This sheet faces each side of a satellite's 20 mm honeycomb front deck; two are needed a year. With y across and z up, it fits between walls at y=±244, above a floor at z=−423 and up to z=421 mm. M5 screws pass to posts (y=±231.5; z=−313, −203, −143, −83, 57, 117, 177, 287), bars (y=±130; z=−408, 382), a 2.9 kg dosimeter (y=−117, 17; z=−287, −173), a torque rod (y=119, 161; z=−280, −154), a truss (y=−164, −136; z=−393, −341) and an antenna (y=±9; z=−400). A 16 mm socket passes at (−150, −367) and a 12 mm grommet at (0, −348). Launch brings 7 g square to the deck, and the two sheets together must shield like 4 mm of aluminium.

Shielding sets the thickness: two sheets for 4 mm of aluminium make 2 mm each. Strength then follows. The dosimeter pushes with 2.9 × 7 × 9.81 = 199 N. Taken at mid-span on a strip as wide as its feet, it stresses the skins by (199 × 463/4)/(22 × 2 × 114) = 4.6 MPa.

The sheet is 486 × 843 mm, which leaves 1 mm to each wall and to the floor. It is laser-cut flat from 6061, so all holes come in the same cut and need no drill jig.

Every hole goes through both sheets, so one cutting drawing serves both faces. There are 34 holes of 5.5 mm for M5, one of 16.1 for the socket and one of 12 for the grommet. The outer side is painted, and the bonding face is masked so that the adhesive grips metal. The holes are not symmetrical, so the two sheets are painted on opposite sides.

The model, in CadQuery:

```python
"""Front skin, drawn flat: x here is the satellite's y, and y is its z, from the same origin."""

import cadquery as cq

FRAME_W, FRAME_H = 488, 820
MID_Z = -13
POST, BAR_H = 25, 30
TOP_Z, BOTTOM_Z = MID_Z + FRAME_H / 2, MID_Z - FRAME_H / 2
BAR_Z = (FRAME_H - BAR_H) / 2
POST_Y = (FRAME_W - POST) / 2
CROSS_END_HOLES = (-130, 130)
POST_END_HOLES = (-300, -190, -130, -70, 70, 130, 190, 300)
SKIN = 2
CORE = 20
PANEL = CORE + 2 * SKIN
M5_CLEAR = 5.5
DECK_PLAY = 1  # at each edge of a panel that faces another
DECK_TOP = TOP_Z + PANEL
PORT = 12
WALL_PORT = 16.1
DOSIMETER = (150, 130, 85)
UNIT_EDGE = 8
ROD_CLAMPS = (85, 211)
CLAMP_HOLE = 21
HOOK_Z = -400
TRUSS_Y = -150
TRUSS_Z = -367
TRUSS_FEET = [(14, 26), (14, -26)]


def corners(length, width):
    return [(x * length / 2, y * width / 2) for x in (-1, 1) for y in (-1, 1)]


def oblong(x0, x1, y0, y1):
    return [(x0, y0), (x1, y0), (x1, y1), (x0, y1)]


def unit_holes(size):
    return corners(size[0] - 2 * UNIT_EDGE, size[1] - 2 * UNIT_EDGE)


DECK_W = FRAME_W - 2 * DECK_PLAY
END_OUTLINE = oblong(-DECK_W / 2, DECK_W / 2, BOTTOM_Z + DECK_PLAY, DECK_TOP)
END_SCREWS = [*[(y, MID_Z + s * BAR_Z) for y in CROSS_END_HOLES for s in (-1, 1)], *[(s * POST_Y, MID_Z + z) for s in (-1, 1) for z in POST_END_HOLES]]

fixings = [
    *[(-50 + y, -230 + z) for y, z in unit_holes(DOSIMETER)],  # dosimeter
    *[(140 + s * CLAMP_HOLE, -365 + z) for z in ROD_CLAMPS for s in (-1, 1)],  # rod z
    *[(TRUSS_Y + s * y, TRUSS_Z + z) for s in (-1, 1) for y, z in TRUSS_FEET],  # truss
    *[(y, HOOK_Z) for y in (-9, 9)],  # hook
]

result = (
    cq.Workplane("XY")
    .polyline(END_OUTLINE)
    .close()
    .pushPoints(END_SCREWS + fixings)
    .circle(M5_CLEAR / 2)
    .pushPoints([(TRUSS_Y, TRUSS_Z)])
    .circle(WALL_PORT / 2)
    .pushPoints([(0, HOOK_Z + 52)])
    .circle(PORT / 2)
    .extrude(SKIN)
)
```
